A drone's arm folds about this vertical pin, which stays in place in flight and in folding and comes out only when an arm is replaced. Heights are from the middle of the joint.

- The fixed fork has two cheeks, from 21.1 to 30 mm above and below the middle, with 10 mm bores.
- A 3 mm plate with a 10.3 mm hole lies on the upper cheek.
- The arm's tongue turns on two bushes of 10 mm bore, from 9 to 21 mm above and below the middle.
- In flight the arm puts a bending moment of 171 N m on this pin, through the bushes.
- The pin must not work loose, and securing it must not squeeze the fork onto the tongue.
- It lives outdoors, in rain and dust.

We need 480 a year.

The cheeks' middles are 51 mm apart, so 171 N m gives 3.4 kN at each. Acting 10.5 mm from the bush's middle, that bends the pin with 35 N m. On a 10 mm shank this is about 360 MPa, which calls for a quenched and tempered steel: 42CrMo4, turned from bar and nickel-plated against rust.

The shank is 9.96 mm across, to turn freely in the bushes. A 16 mm head, 3 mm thick, rests on the plate.

Fork and plate measure 63 mm together and the shank 63.2. Below it the pin steps down to an M6 thread, so a washer and lock nut tighten against the shoulder and leave the fork 0.2 mm of freedom. A 4.5 mm relief behind the thread lets the washer seat squarely. The shank's end has a 0.5 mm chamfer, which leads it through the bushes.

The head has two milled flats, 13 mm across, for a spanner. A plain round head would give no hold, and the pin would spin with the lock nut before the washer is tight on the shoulder.

The part in OpenSCAD (millimetres):

```openscad
// Hinge pin; z = 0 is the underside of its head, 33 mm above the middle of the joint.

$fn = 96;
eps = 0.01;

PIN_D = 10;
PIN_PLAY = 0.04;
// the nut seats on the shank and leaves the fork free
PIN_HEAD = [16, 3];      // diameter, height
PIN_SHANK = 63.2;
PIN_THREAD = [6, 10.5];  // diameter, length
PIN_RELIEF = [4.5, 2];   // diameter, length
PIN_FLATS = 13;  // across the head, for a spanner that holds the pin while its nut is tightened

// (radius, z) from the thread's tip to the top of the head.
function hinge_pin_profile() =
    let (
        shank = (PIN_D - PIN_PLAY) / 2,
        thread = PIN_THREAD[0] / 2,
        neck = PIN_RELIEF[0] / 2,
        head = PIN_HEAD[0] / 2,
        tip = -PIN_SHANK - PIN_THREAD[1],
        relief = -PIN_SHANK - PIN_RELIEF[1]
    )
    [
        [thread - 1, tip], [thread, tip + 1], [thread, relief],
        [neck, relief], [neck, -PIN_SHANK],
        [shank - 0.5, -PIN_SHANK], [shank, 0.5 - PIN_SHANK], [shank, 0],
        [head, 0], [head, PIN_HEAD[1] - 0.5], [head - 0.5, PIN_HEAD[1]]
    ];

// A body of revolution about z from its (radius, z) outline.
module turned(points) {
    rotate_extrude()
        polygon(points);
}

module pin() {
    profile = hinge_pin_profile();
    difference() {
        turned(concat(
            [[0, profile[0][1]]],
            profile,
            [[0, profile[len(profile) - 1][1]]]
        ));
        // the flats
        for (side = [-1, 1])
            translate([0, side * (PIN_FLATS + PIN_HEAD[0]) / 2, PIN_HEAD[1] / 2])
                cube([PIN_HEAD[0], PIN_HEAD[0], PIN_HEAD[1] + 2 * eps], center = true);
    }
}

pin();
```
